- Closes the rear port of a robot's base and carries every supply connection.
- Datum: plate centre, seen from outside, x right, y up, mm.
- Port: 232 × 114, sealed by a flat gasket; M5 threads at x ±45 and ±128, y ±68. The casting's face allows about 276 × 160.
- Power connector at (−88, 0): body through 35 × 108, four M4 on 32 × 130.
- Signal connector at (−22, 0): body through 35 × 81, four M4 on 32 × 103.
- Round socket M20 at (42, 32); air fittings M16 at (96, 43) and (96, 9).
- Earth stud M5 at (22, −39).
- Circuit board behind, centred at (70, −28), on four pressed standoffs, 72 × 40 apart, shank 4.2.
- Loads: plugging by hand, and gasket pressure. Dust and splash.
- It is taken off to change cells. 400 a year.

Everything here is a hole in a flat face, so the plate is laser-cut from S235 and painted. The threads and the standoff seats need truer holes than the laser leaves, so they are drilled in a jig.

The thickness is 4.76 mm. The connectors' flanges are 5.5 mm thick, so M4 × 10 screws reach 4.5 mm into the plate and get 4.5 / 0.7 = 6.4 turns of thread without nuts; the earth stud gets about six. Longer screws won't do: the power connector's four stand at y ±65, over the gasket and the casting, and M4 × 12 would stick out 1.7 mm behind. The thickness also gives the pressed standoffs a seat and keeps the plate stiff between its eight screws.

The outline is 274 × 156 with 6 mm corners. It overlaps the port by 21 mm all round, which leaves a broad land for the gasket, and it stays inside the casting's face. The screw holes are 5.5, the round socket's 20.5 and the air fittings' 16.5. Between the two connector openings 31 mm of steel remain.

The model, in OpenSCAD:

```openscad
// Connector plate.

$fn = 96;

CLEARANCE_M5 = 5.5;
PORT_Z = 87;
PLATE_W = 274;
PLATE_H = 156;
PLATE_T = 4.76;
POWER_SOCKET = [88, 110];  // [y, length], sizes 24B and 16B: screws 130 x 32 and 103 x 32
SIGNAL_SOCKET = [22, 83];
USER_SOCKET_AT = [-42, 119];
AIR_PORTS_AT = [[-96, 130], [-96, 96]];
EARTH_AT = [-22, 48];
BOARD_AT = [-70, 59];
BOARD_W = 80;
BOARD_H = 48;
STANDOFF_HOLE = 4.2;
USER_SOCKET_D = 20;
AIR_PORT_D = 16;
SOCKET_SCREW_D = 4;
EARTH_SCREW_D = 5;

function corners_of(w, h, x = 0, y = 0) =
    [for (c = [[1, 1], [-1, 1], [-1, -1], [1, -1]]) [x + c[0] * w / 2, y + c[1] * h / 2]];

function on_plate(p) = [-p[0], p[1] - PORT_Z];

function socket_screws(socket) = corners_of(32, socket[1] + 20, -socket[0]);

module box_of(w, h, r, x = 0, y = 0) {
    translate([x, y])
        offset(r = r)
            square([w - 2 * r, h - 2 * r], center = true);
}

module holes(points, d) {
    for (p = points)
        translate(p)
            circle(d = d);
}

PLATE_SCREWS = [for (x = [-128, -45, 45, 128], y = [-68, 68]) [x, y]];
BOARD_HOLES = corners_of(BOARD_W - 8, BOARD_H - 8);

module plate_openings() {
    for (socket = [POWER_SOCKET, SIGNAL_SOCKET])
        box_of(35, socket[1] - 2, 3, -socket[0]);
}

module plate_holes() {
    // Screw holes
    holes(PLATE_SCREWS, CLEARANCE_M5);
    // User socket
    holes([on_plate(USER_SOCKET_AT)], USER_SOCKET_D + 0.5);
    // Air ports
    holes([for (p = AIR_PORTS_AT) on_plate(p)], AIR_PORT_D + 0.5);
}

module plate_drilled() {
    // Socket screws
    holes(concat(socket_screws(POWER_SOCKET), socket_screws(SIGNAL_SOCKET)), SOCKET_SCREW_D);
    // Earth screw
    holes([on_plate(EARTH_AT)], EARTH_SCREW_D);
    // Standoffs
    holes([for (p = BOARD_HOLES) on_plate(BOARD_AT + p)], STANDOFF_HOLE);
}

linear_extrude(height = PLATE_T)
    difference() {
        box_of(PLATE_W, PLATE_H, 6);
        plate_openings();
        plate_holes();
        plate_drilled();
    }
```
